A camera cable runs along the open deck of a firefighting robot. One clip must keep it in its lane, where boots and dragged hoses could catch it.

- The deck is flat. One M8 thread lies in the hull's rim, starting 5 mm below the deck's surface and 8 mm deep. It runs right through the rim, and the space under it is free.
- The cable is 6 mm across and lies on the deck, its centre 22 mm to the side of that thread.
- It must not be pinched, and must come free when the clip is taken off.
- Water, heat and knocks.
- 100 a year.

A bent sheet clip would flatten under a boot and pinch the cable. I make a solid block instead, laser-cut from 15 mm 6061 plate, drilled, tumbled and powder coated.

The block is 50 mm long and 18 mm high. A notch in its underside, 11 mm wide and 6.5 mm high, passes over the 6 mm cable with room above and beside it. The block stands on the deck on both sides of the notch, so a load on top goes into the deck and not into the cable. There are 11.5 mm of metal over the notch.

One 9 mm hole runs down through the full height, 22 mm from the notch's middle. An M8 x 35 screw fills the rim's thread. Its 13 mm head fits on the 15 mm thickness. The upper corners have 5 mm radii, so that hoses slide over them.

CAD program (build123d, mm):

```python
"""Cable cleat. y points up from the deck's surface at y = 0; the screw's axis stands at x = 0, in the middle of the thickness, which runs along z."""

from build123d import *

CLEAR = {3: 3.4, 4: 4.5, 5: 5.5, 6: 6.6, 8: 9, 10: 11, 12: 13.5, 16: 16.5}
CLEAT = (15, 50, 18)
CLEAT_NOTCH = (22, 11, 6.5)


def bores(plane, points, d, depth):
    """Holes that go down from a plane."""
    with Locations(plane), Locations(*points):
        Cylinder(d / 2, depth, align=(Align.CENTER, Align.CENTER, Align.MAX), mode=Mode.SUBTRACT)


CLEAT_TOP = Plane((0, CLEAT[2], CLEAT[0] / 2), x_dir=(1, 0, 0), z_dir=(0, 1, 0))

thick, long, high = CLEAT
with BuildPart() as cleat:
    with BuildSketch() as plate:
        with Locations((-13, 0)):
            Rectangle(long, high, align=(Align.MIN, Align.MIN))
        fillet(plate.vertices().group_by(Axis.Y)[-1], 5)
        with Locations((CLEAT_NOTCH[0], 0)):
            RectangleRounded(CLEAT_NOTCH[1], 2 * CLEAT_NOTCH[2], 3, mode=Mode.SUBTRACT)
    extrude(amount=thick)
    bores(CLEAT_TOP, [(0, 0)], CLEAR[8], high)

result = cleat.part
```
